- Strengthens a 1.21 mm sheet hood under a signal light that stands on it.
- Datum: the light's axis, on the underside of the hood's top sheet.
- The light weighs about 0.3 kg and stands 251 mm high. Its M22 stem passes through a 22.3 mm hole in the hood and reaches 14 mm below the hood's upper face. A nut 5 mm high clamps it from below.
- The hood's front sheet is 37.8 mm ahead of the axis, and a frame tube 76 mm behind it. Both support the top sheet.
- It must bear a knock of 50 N at the light's tip.
- 60 pieces a year, indoors.

A knock gives 50 N x 251 mm = 12.6 N m round the stem. A flat doubler spreads it. I make it 108 mm deep, which nearly fills the 113.8 mm between front sheet and tube, so the moment reaches both supported edges. It is 120 mm wide.

The thickness is 3.04 mm. With hood and nut that makes 9.3 mm, inside the stem's 14. The hole is 24 mm, so the hood's closer 22.3 mm hole alone places the light and the weld needn't be exact.

The pad is laser-cut from DC01 sheet with 4 mm corners, welded under the hood and powder coated with it.

The model, in OpenSCAD:

```openscad
// Light pad. Origin on the light's axis at the pad's lower face, 3.04 mm below the brief's datum; y runs back to the frame tube, z up to the hood's top sheet.

$fn = 96;

STRIP = 3.04;
eps = 0.01;

module drill(d, depth) {
    translate([0, 0, -eps])
        cylinder(d = d, h = depth + 2 * eps);
}

// Extrudes a rectangle with round corners.
module pad(w, h, r, amount) {
    linear_extrude(amount)
        offset(r = r)
            square([w - 2 * r, h - 2 * r], center = true);
}

difference() {
    translate([0, 19, 0])
        pad(120, 108, 4, STRIP);
    drill(24, STRIP);
}
```
